- The visible skin of a desk lamp's round base, in white.
- Datum: the desk, at the base's centre; x runs to the rear.
- It lies on an iron weight, 153 mm across, whose flat top is 22.1 mm up. The base as a whole may be 190 mm across.
- The lamp's arm stands on it at x = 48 on a 19 mm round foot, and is clamped through it to the weight. An M10 tube passes there, and 2.5 mm pegs 7.7 mm in front of and behind it.
- A snap-in cord bush sits at the rear, 10 mm up. It needs a hole 11.1 mm wide with flats 10 mm apart, in a wall of up to 1.2 mm.
- The lamp's weight must rest on a pad under the iron, not on this part.
- Handled and wiped in dry rooms; 30,000 a year.

This is a shallow cup that must look clean and stay flat under a clamped foot. Steel DC01, 0.91 mm thick, is drawn, trimmed, pierced and powder coated white. A blank of about 195 mm for a 160 mm cup is mild enough for a single draw.

The top edge has a 2.8 mm radius, which suits the draw and the hand. The inside is 158.2 mm across and clears the weight by 2.6 mm all round. The rim stops 2.5 mm above the desk, so the load stays on the pad.

The holes are pierced after drawing, so the draw cannot pull them out of shape: 10.5 mm for the tube, two of 3 mm for the pegs, and the flatted hole in the skirt. The sheet is thin enough for the bush to snap behind it.

The part in FreeCAD (millimetres):

```python
"""Base cover."""

import FreeCAD as App
import Part
from FreeCAD import Vector

THREAD_CLEAR = 10.5
BASE_D, BASE_H, BASE_EDGE, ARM_X = 160, 23, 2.8, 48
COVER_T, COVER_RIM = 0.91, 2.5  # sheet, and the rim's height over the desk
PEG_R = 7.7
PEG_HOLE = 3
ENTRY_Z = 10  # where the cord enters the skirt
BUSH_HOLE = 11.1
BUSH_FLATS = 10
PEGS = [(ARM_X + side * PEG_R, 0) for side in (1, -1)]


def cover_form(inset=0):
    """The cover's outside as a solid, or its inside."""
    height = BASE_H - COVER_RIM - inset
    form = Part.makeCylinder(BASE_D / 2 - inset, height, Vector(0, 0, COVER_RIM))
    top_edges = [e for e in form.Edges if e.BoundBox.ZMin > COVER_RIM + height / 2]
    return form.makeFillet(BASE_EDGE - inset, top_edges)


def hole(x, y, diameter):
    return Part.makeCylinder(diameter / 2, BASE_H, Vector(x, y, COVER_RIM))


cover = cover_form().cut(cover_form(COVER_T))
cover = cover.cut(hole(ARM_X, 0, THREAD_CLEAR))
for x, y in PEGS:
    cover = cover.cut(hole(x, y, PEG_HOLE))

# double-D hole of the strain relief bush
bush = Part.makeCylinder(BUSH_HOLE / 2, BASE_D, Vector(0, 0, ENTRY_Z), Vector(1, 0, 0))
flats = Part.makeBox(
    BASE_D, 2 * BUSH_HOLE, BUSH_FLATS, Vector(0, -BUSH_HOLE, ENTRY_Z - BUSH_FLATS / 2)
)
bush = bush.common(flats)

result = cover.cut(bush)
Part.show(result)
```
